An android's head needs a left side wall for five face servos. The origin lies on the head's mid-plane at eye height, 65 mm behind the eyes' centres: x outward, y back, z up.

The wall stands on a deck at z = -37, against lugs whose faces are at x = 32, with screws at y = -4 and 42, z = -31. Servo axes (y, z):
- lid -2, -11
- brow -44, 38
- mouth corner 31, -10
- upper lip 47, 8
- eye tilt -4, 20, facing inward; the others face outward

Each servo case is 22.8 × 12.2 mm, with ear holes 19.2 and 8.6 mm either side of the axis. The two mouth servos turn spools of 5 mm radius, centred 13 mm outside the ears' plane. Their cords leave downward into 2 mm sheaths, pull 40 N at peak and need tightening. The skull leaves 55 mm from the mid-plane there.

A circuit board bears at y = 58, with holes at x = 33.75, z = -9 and 29. We build 50 a year.

Servos on both faces and odd bosses make this a sintered PA12 plate, 3.5 mm thick. Its outline reaches forward and up only where the brow servo sits.

Each servo drops into a window with 0.25 mm of play all round. The plate is too thin for the ear screws, so a 5 mm boss behind each ear gives them 6.2 mm of plastic with a 1.5 mm pilot.

The sheaths must be held where the cord pulls, so a shelf stands out under each spool. It is 5 mm thick and 15.5 mm wide. At its root, 40 N × 13 mm = 520 N mm on a modulus of 65 mm³ gives 8 MPa. One sheath sits in a 2.2 mm socket; the other hole, 2.6 mm, takes a hollow M3 adjuster that forms its own thread. The shelf ends 52 mm from the mid-plane, inside the skull.

Two posts at the rear carry the board, and 3.4 mm holes take the deck's screws.

The model, in CadQuery:

```python
"""Servo wall left."""

import math
import cadquery as cq

PILOT_DEPTH_OVER = 1
SMALL_PILOT = 1.5  # for tapping screws 1.9
CLEAR = {2: 2.4, 3: 3.4, 4: 4.5, 8: 9}
MICRO_CASE = ((-16.7, 6.1), (-6.1, 6.1), (-15.9, 6.8))
MICRO_EAR_HOLES = (-19.2, 8.6)
HORN = (11.3, 15)  # heights of a crank or spool on the spline
SPOOL_R = 5
MICRO_BOSS = 6.2
CORD_HOLE = 1.2
SHEATH_SOCKET, SHEATH_IN, STOP_T = 2.2, 3, 5  # each end of a sheath sits in a socket: diameter, depth, and depth with its floor
EYE_Y = -65
WALL_X = (32, 35.5)
SERVO_WALL = [(-17, -37), (55, -37), (55, 40), (40, 52), (-20, 52), (-36, 63), (-53, 63), (-53, 24), (-17, 24)]
LINK_LONG = 64
LID_LINK_SLOPE = -10
PITCH_LINK_SLOPE = 18
BROW_SERVO = (-44, 38)
SPOOL_SERVOS, SPOOL_STOP = [(31, -10), (47, 8)], 16.5  # the spools' axes; from an axis down to its sheaths
WALL_SCREWS = [(-4, -31), (42, -31)]
SERVO_BOARD_Z = 10
SERVO_BOARD_HOLES = [(33.75, SERVO_BOARD_Z + y * 19) for y in (-1, 1)]


def polar(radius, degrees):
    return radius * math.cos(math.radians(degrees)), radius * math.sin(math.radians(degrees))


def micro_bosses(place):
    points = [(x, 0) for x in MICRO_EAR_HOLES]
    return cq.Workplane(place).pushPoints(points).circle(5 / 2).extrude(-MICRO_BOSS)


def micro_window(place):
    """Room for a micro servo's case."""
    (x0, x1), (y0, y1), _ = MICRO_CASE
    return (
        cq.Workplane(place)
        .workplane(offset=0.5)
        .center((x0 + x1) / 2, (y0 + y1) / 2)
        .rect(x1 - x0 + 0.5, y1 - y0 + 0.5)
        .extrude(-8.5)
    )


def micro_pilots(place):
    """Pilot holes for a micro servo's ears."""
    return (
        cq.Workplane(place)
        .workplane(offset=PILOT_DEPTH_OVER)
        .pushPoints([(x, 0) for x in MICRO_EAR_HOLES])
        .circle(SMALL_PILOT / 2)
        .extrude(-MICRO_BOSS - PILOT_DEPTH_OVER)
    )


LID_SERVO, PITCH_SERVO = (
    (EYE_Y + u, v) for u, v in (polar(LINK_LONG, LID_LINK_SLOPE), polar(LINK_LONG, PITCH_LINK_SLOPE))
)
CORD_X = WALL_X[1] + sum(HORN) / 2

# The places of the micro servos on the wall: lid, brow, spools and eye pitch
servos = [
    cq.Plane((WALL_X[1], *LID_SERVO), (0, -1, 0), (1, 0, 0)),
    *(cq.Plane((WALL_X[1], *point), (0, 0, -1), (1, 0, 0)) for point in [BROW_SERVO, *SPOOL_SERVOS]),
    cq.Plane((WALL_X[0], *PITCH_SERVO), (0, -1, 0), (-1, 0, 0)),
]
post_end = SERVO_WALL[1][0] + 3

wall = (
    cq.Workplane("YZ", origin=(WALL_X[0], 0, 0))
    .polyline(SERVO_WALL)
    .close()
    .extrude(WALL_X[1] - WALL_X[0])
)
posts = (
    cq.Workplane("XZ", origin=(0, post_end, 0))
    .pushPoints(SERVO_BOARD_HOLES)
    .circle(5.5 / 2)
    .extrude(post_end - 53.5)
)
wall = wall.union(posts)
for place in servos:
    wall = wall.union(micro_bosses(place))

# Where the two sheaths of each spool come up to its stop: the first into a socket, the second into an adjuster that tightens both cords
for y, z in SPOOL_SERVOS:
    bottom = z - SPOOL_STOP
    stop = cq.Workplane("XY", origin=(WALL_X[1], y - SPOOL_R - 2.5, bottom)).box(
        CORD_X + 3 - WALL_X[1], 2 * SPOOL_R + 5.5, STOP_T, centered=False
    )
    socket = cq.Workplane("XY", origin=(CORD_X, y - SPOOL_R, bottom))
    adjuster = cq.Workplane("XY", origin=(CORD_X, y + SPOOL_R, bottom))
    wall = (
        wall.union(stop)
        .cut(socket.circle(SHEATH_SOCKET / 2).extrude(SHEATH_IN))
        .cut(socket.circle(CORD_HOLE / 2).extrude(STOP_T))
        .cut(adjuster.circle(2.6 / 2).extrude(STOP_T))  # the adjuster forms its own thread, which grips it
    )

for place in servos:
    wall = wall.cut(micro_window(place)).cut(micro_pilots(place))

screws = (
    cq.Workplane("YZ", origin=(WALL_X[1] - 5, 0, 0))
    .pushPoints(WALL_SCREWS)
    .circle(CLEAR[3] / 2)
    .extrude(6)
)
post_pilots = (
    cq.Workplane("XZ", origin=(0, post_end + 1, 0))
    .pushPoints(SERVO_BOARD_HOLES)
    .circle(1.8 / 2)
    .extrude(5.5 + 1)
)
result = wall.cut(screws).cut(post_pilots)
```
